This is the upper leg link of a walking robot, carrying two motors and two servo drives between hip and knee. Take the hip pitch axis as datum.

- Hip: it turns in a fork with a slot 21 mm wide and 23 mm deep from the axis, corners rounded 5.5 mm. A shaft with a 16 mm square drives it from outboard.
- Knee: 276 mm below. It holds the shank's tongue, 20 mm wide with an 18.5 mm end radius, between bearings of 32 x 10 mm outboard and 28 x 10 mm inboard. The knee's gear unit sits outboard, on eight M4 screws on a 41 mm circle.
- Motors: 38 mm in diameter, passing through from outboard at 93.4 and 165.8 mm below the hip. Each hangs in a flanged sleeve on the outboard face, on four M3 screws on a 50 mm circle, and slides 1.5 mm up or down to tension its belt.
- Drives: one in front and one behind, 169 mm down, each on two M3 screws 70 mm apart.
- Shells: on the left leg only, one outboard and one inboard, each on three M4 screws: two 129 mm down, 15 mm before and behind the middle, and one 202 mm down in the middle.

On one foot, 65 N m bends the link sideways at the hip. The drives peak at 80 N m at the hip and 90 at the knee. Build two a year, alike for left and right, and keep them light.

Sideways bending sizes the plate, and the motor openings take most of its width. In 7075-T6 plate 25 mm thick and 60 mm deep, a 42 mm opening leaves two strips of 9 mm, of which 8 mm stay at full thickness. At 65 N m they see 65,000 × 12.5 / (2 × 8 × 25³ / 12) = 39 N/mm², which leaves ample margin.

That margin allows a recess 9 mm deep in the inboard face. It saves about 0.1 kg and keeps full thickness along both edges, where the drives' screws go.

The top is a 20 mm tongue with an 18.5 mm end radius, broached for the square. The bottom is a fork 50 mm across with a 21 mm slot. The outboard cheek, 14.5 mm thick, holds its bearing in an 11.5 mm seat with a 3 mm lip behind it. The inboard bearing goes in through that same seat, so both are bored in one setting. Milling suits two pieces, and an outline that is symmetric front to rear lets one part serve both legs.

CAD program (CadQuery, mm):

```python
"""Thigh. The origin is on the hip pitch axis; +x is outboard."""

import math
import cadquery as cq

THIGH = 276
PITCH = {3: 0.5, 4: 0.7}
NEAR = {"D": 32, "b": 10, "lip": 29}  # double-row ball bearing 3804-2RS
FAR = {"D": 28, "b": 10, "shoulder": 19, "lip": 25}  # double-row ball bearing 3902-2RS
LEAD, EDGE = 0.5, 0.3  # lead-in chamfer of seats, spigots and shaft ends; chamfer of bought rings
PRESS = 0.01  # interference of the bearing rings that nothing clamps; their seats are bored or turned to 0.005
BROACH_R, OVER_FLATS = 0.5, 0.5  # a broached square's corner; how much wider its drilled hole is
BELT_PITCH, BIG_PULLEY = 5, 44
SPIGOT = 1.5
FLOOR = 7
FOOT_SCREW = 16
FOOT_PCD, FOOT_M, FOOT_N = 41, 4, 8
GAP = 0.5
CHEEK, GRIP, TONGUE, SQUARE = 14.5, 18, 20, 16  # the wall that holds the bearing; depth of the shaft's square; the tongue's width in a fork; the square's width
MOTOR_WAY, FLANGE_PCD = 42, 50


def belt_centres(small, length):
    """The centres are those that a stock length gives."""
    spare = length - (BIG_PULLEY + small) * BELT_PITCH / 2
    step = (BIG_PULLEY - small) * BELT_PITCH / math.pi
    return round((spare + math.sqrt(spare ** 2 - 2 * step ** 2)) / 4, 1)


HIP_BELT = belt_centres(22, 355)
KNEE_BELT = belt_centres(16, 375)
LINK, FORK, EYE, TONGUE_R, THROAT = 12.5, 25, 25, 18.5, 23  # half widths of a link and its fork, radii of cheek and tongue, depth of the fork's slot
SLOT = TONGUE / 2 + GAP
FORK_LEAD = (1, 4)  # the tips of a fork open by so much over this length
THIGH_D, THIGH_DRIVE = 30, 107  # half depth; height of the servo drives above the knee
THIGH_POSTS = [(-15, -129), (15, -129), (0, -202)]
THIGH_RECESS, RECESS_DEPTH = [(11, -46, 9), (22, -74, 30), (22, -212, 18)], 9  # in the inboard side
DRIVE_EARS = 35
MIDDLE = [(0, 0)]


def outboard(x, z=0):
    """The plane of a face that looks along +x."""
    return cq.Plane(origin=(x, 0, z), xDir=(0, 1, 0), normal=(1, 0, 0))


def ring_of(pcd, count):
    turns = [math.radians(180 / count + 360 * k / count) for k in range(count)]
    return [(pcd / 2 * math.cos(t), pcd / 2 * math.sin(t)) for t in turns]


def both_sides(half):
    """An outline that is symmetric about its second axis, from its right half."""
    return [*half, *((-c[0], *c[1:]) for c in reversed(half))]


def prism(sketch, depth, corners):
    """Round the corners (u, v, radius if rounded) of a closed outline and extrude it."""
    face = cq.Face.makeFromWires(sketch.val())
    for u, v, r in (c for c in corners if len(c) > 2):
        corner = sketch.plane.toWorldCoords((u, v))
        nearest = min(face.Vertices(), key=lambda p: (p.Center() - corner).Length)
        face = face.fillet2D(r, [nearest])
    return cq.Workplane(sketch.plane).add(face.outerWire()).toPending().extrude(depth)


def bore(body, plane, spots, d, depth, lead=0):
    face = body.copyWorkplane(cq.Workplane(plane)).pushPoints(spots)
    if lead:
        return face.cskHole(d, d + 2 * lead, 90, depth)
    return face.hole(d, depth)


def tap(body, plane, spots, m, depth):
    body = bore(body, plane, spots, m, depth)
    return bore(body, plane, spots, m - PITCH[m], depth + 2 * PITCH[m])


# side outline, with the round ends of tongue and fork; blend rounds the hollow corners below the tongue
blend = 12
neck = -math.sqrt((TONGUE_R + blend) ** 2 - (17 + blend) ** 2)
share = TONGUE_R / (TONGUE_R + blend)
touch = ((17 + blend) * share, neck * share)
side_sketch = (
    cq.Workplane("YZ", origin=(-FORK, 0, 0))
    .moveTo(17, neck)
    .lineTo(17, -32)
    .lineTo(THIGH_D, -68)
    .lineTo(THIGH_D, -218)
    .lineTo(EYE, -THIGH)
    .threePointArc((0, -THIGH - EYE), (-EYE, -THIGH))
    .lineTo(-THIGH_D, -218)
    .lineTo(-THIGH_D, -68)
    .lineTo(-17, -32)
    .lineTo(-17, neck)
    .tangentArcPoint((-touch[0], touch[1]), relative=False)
    .threePointArc((0, TONGUE_R), touch)
    .tangentArcPoint((17, neck), relative=False)
    .close()
)
thigh = prism(side_sketch, 2 * FORK, both_sides([(17, -32, 30), (THIGH_D, -68, 40), (THIGH_D, -218, 60)]))

# front outline, with the fork's slot
tip = -THIGH - EYE - 1
front = both_sides([
    (TONGUE / 2, TONGUE_R + 1), (TONGUE / 2, -35, 12), (LINK, -42, 12),
    (LINK, -216, 30), (FORK, -245, 12), (FORK, tip),
    (SLOT + FORK_LEAD[0], tip), (SLOT, tip + FORK_LEAD[1]), (SLOT, THROAT - THIGH, 5.5),
])
front_sketch = cq.Workplane("XZ", origin=(0, 45, 0)).polyline([c[:2] for c in front]).close()
thigh = thigh.intersect(prism(front_sketch, 90, front))

# the square that the output shaft is pressed into, and the boss that the far bearing's inner ring clamps
thigh = thigh.union(cq.Workplane(outboard(-SLOT)).circle(FAR["shoulder"] / 2).extrude(GAP))
thigh = bore(thigh, outboard(TONGUE / 2), MIDDLE, SQUARE + OVER_FLATS, TONGUE + GAP, LEAD)
thigh = thigh.cut(cq.Workplane(outboard(TONGUE / 2)).rect(SQUARE, SQUARE).extrude(-GRIP).edges("|X").fillet(BROACH_R))

# motor seats
for z in (-HIP_BELT, KNEE_BELT - THIGH):
    thigh = bore(thigh, outboard(LINK, z), MIDDLE, MOTOR_WAY, 2 * LINK)
    thigh = tap(thigh, outboard(LINK, z), ring_of(FLANGE_PCD, 4), 3, 8)

# recess in the inboard side
recess = both_sides(THIGH_RECESS)
recess_sketch = cq.Workplane(outboard(RECESS_DEPTH - LINK)).polyline([c[:2] for c in recess]).close()
thigh = thigh.cut(prism(recess_sketch, -FORK, recess))
thigh = bore(thigh, outboard(LINK), THIGH_POSTS, 4, 2 * LINK)

# bearing seats, bored in line from the gear's side, and the holes for its housing
knee = outboard(FORK, -THIGH)
thigh = bore(thigh, knee, MIDDLE, NEAR["lip"], CHEEK)
thigh = bore(thigh, knee, MIDDLE, NEAR["D"], SPIGOT + NEAR["b"], LEAD)
thigh = tap(thigh, knee, ring_of(FOOT_PCD, FOOT_N), FOOT_M, FOOT_SCREW - FLOOR + 1.5)
far_cheek = outboard(-SLOT, -THIGH)
thigh = bore(thigh, far_cheek, MIDDLE, FAR["lip"], FORK - SLOT)
thigh = bore(thigh, far_cheek, MIDDLE, FAR["D"] - PRESS, FAR["b"], EDGE)

# servo drives
for side in (1, -1):
    face = cq.Plane(origin=(0, side * THIGH_D, THIGH_DRIVE - THIGH), xDir=(1, 0, 0), normal=(0, side, 0))
    thigh = tap(thigh, face, [(0, -DRIVE_EARS), (0, DRIVE_EARS)], 3, 6)

result = thigh
```
